Two levers in a prosthetic hand push one rail carriage, which pulls the thumb's tendon. This part stands on the carriage and carries what lies above the levers. Datum: carriage centre, z from the palm plate, y to the fingers.
- Carriage: top at z 3.7, M2 threads at y ±2.75; rail top at z 2.3.
- Levers: z 5.6–7.1, hubs Ø4.8 at (5, 0) and (0, 0), pointing to +x and −x, each tilting 23.5° both ways. They widen to 5.4 mm at 15 mm.
- Above, at z 7.2: a bridge with M1.6 screws at (2, ±6.6), and a tendon block with M1.6 screws at (−6.6, ±7.3).
- The bridge passes on 107 N along y.
- Tendon strands run along y at x 6: at z 2.2 throughout, at z 6.2 ahead of y 6.6.
- The carriage runs 13 mm between two fixed stops, and is to meet the front one at y 8.75 and the rear one at y −8.75. They reach from x −2.5 to 4.8, up to z 3 or more.
- 50 a year.

The levers need a gap between two floors, and the upper floor needs firm feet outside their swing. So I mill the saddle from 7075-T6 as a 1.8 mm plate with two low walls, one at the front and one at the rear, that end at z 7.2.

Near the hubs the walls begin at y ±5.3. Towards −x their inner faces slope along the lever's flank at full tilt, with about 0.15 mm to spare, and still leave material round the screws at (−6.6, ±7.3). The walls end at x 4.3, which leaves the upper tendon strand and the other lever free.

Each M1.6 screw has 3.5 mm of depth through wall and plate, over twice its diameter. Two countersunk M2 screws hold the plate to the carriage, flush under the levers.

Lips at both ends reach down to z 2.45 to meet the stops. They are 5 mm wide, so the lower strand passes beside them.

The part in CadQuery (millimetres):

```python
"""Centre saddle."""

import math
import cadquery as cq

RAIL_SEAT = 0.3
CARRIAGE_W = 8
CARRIAGE_L = 16
CARRIAGE_H = 4
CARRIAGE_HOLES = 5.5
SADDLE_L, SADDLE_X, SADDLE_TOP, LIP_Z = 17.5, (-4, 8), 5.5, 2.45
SADDLE_Z = CARRIAGE_H - RAIL_SEAT
LEVER_W = 5.4
LEVER_HUB = 4.8
LEVER_WAIST = 15
LEVER_T = 1.5
LEVER_TILT = 23.5
LEVER_Z = SADDLE_TOP + 0.1
BRIDGE_Z = LEVER_Z + LEVER_T + 0.1
BRIDGE_SCREWS = [(2, 6.6), (2, -6.6)]
CLEATS = [(-6.6, 7.3), (-6.6, -7.3)]
CLEAR = {1.6: 1.8, 2: 2.2, 2.5: 2.7}
SINK = {1.6: 3.6, 2: 4.55}  # for DIN 965 and ISO 10642


def outline(points):
    """A face through corners (x, y) or (x, y, radius)."""
    corners = [p[:2] for p in points]
    sketch = cq.Sketch().polygon(corners + corners[:1])
    for x, y, *radius in points:
        if radius:
            sketch = sketch.reset().vertices(cq.NearestToPointSelector((x, y, 0))).fillet(radius[0])
    return sketch.reset()


def saddle(face):
    """A plate on the carriage, with a lip at each end that meets the stops."""
    lip = (SADDLE_L - CARRIAGE_L) / 2 - 0.05
    lips = (
        cq.Workplane("XY", origin=(0, 0, LIP_Z))
        .rarray(1, SADDLE_L - lip, 1, 2)
        .rect(CARRIAGE_W - 3, lip)
        .extrude(SADDLE_Z - LIP_Z)
    )
    return (
        cq.Workplane("XY", origin=(0, 0, SADDLE_Z))
        .placeSketch(face)
        .extrude(SADDLE_TOP - SADDLE_Z)
        .union(lips)
        .faces(">Z")
        .workplane(origin=(0, 0, SADDLE_TOP))
        .rarray(1, CARRIAGE_HOLES, 1, 2)
        .cskHole(CLEAR[2], SINK[2], 90)
    )


(left, right), end, ear, wall = SADDLE_X, SADDLE_L / 2, CLEATS[0][0] - 1.9, 5.3
face = outline([(ear, -end, 1), (right, -end, 3.5), (right, end, 1.2), (ear, end, 1), (ear, wall, 1), (left, 4, 1.5), (left, -4, 1.5), (ear, -wall, 1)])
flank = math.radians(LEVER_TILT) + math.asin((LEVER_W - LEVER_HUB) / 2 / LEVER_WAIST)  # of the left lever at full tilt
clear = (LEVER_HUB / 2 + 0.15) / math.cos(flank)
knee, far = (clear - wall) / math.tan(flank), clear + (1 - ear) * math.tan(flank)
way = [(ear - 1, far), (knee, wall, 2), (4.3, wall), (4.3, end + 1), (right + 1, end + 1)]

top = cq.Workplane("XY", origin=(0, 0, SADDLE_TOP))
swing = top.placeSketch(outline([(x, -y, *r) for x, y, *r in way] + way[::-1])).extrude(BRIDGE_Z - SADDLE_TOP)
walls = top.placeSketch(face).extrude(BRIDGE_Z - SADDLE_TOP).cut(swing)  # two walls, between which the levers swing

result = (
    saddle(face)
    .union(walls)
    .faces(">Z")
    .workplane(origin=(0, 0, BRIDGE_Z))
    .pushPoints(BRIDGE_SCREWS + CLEATS)
    .hole(1.6)
)
```
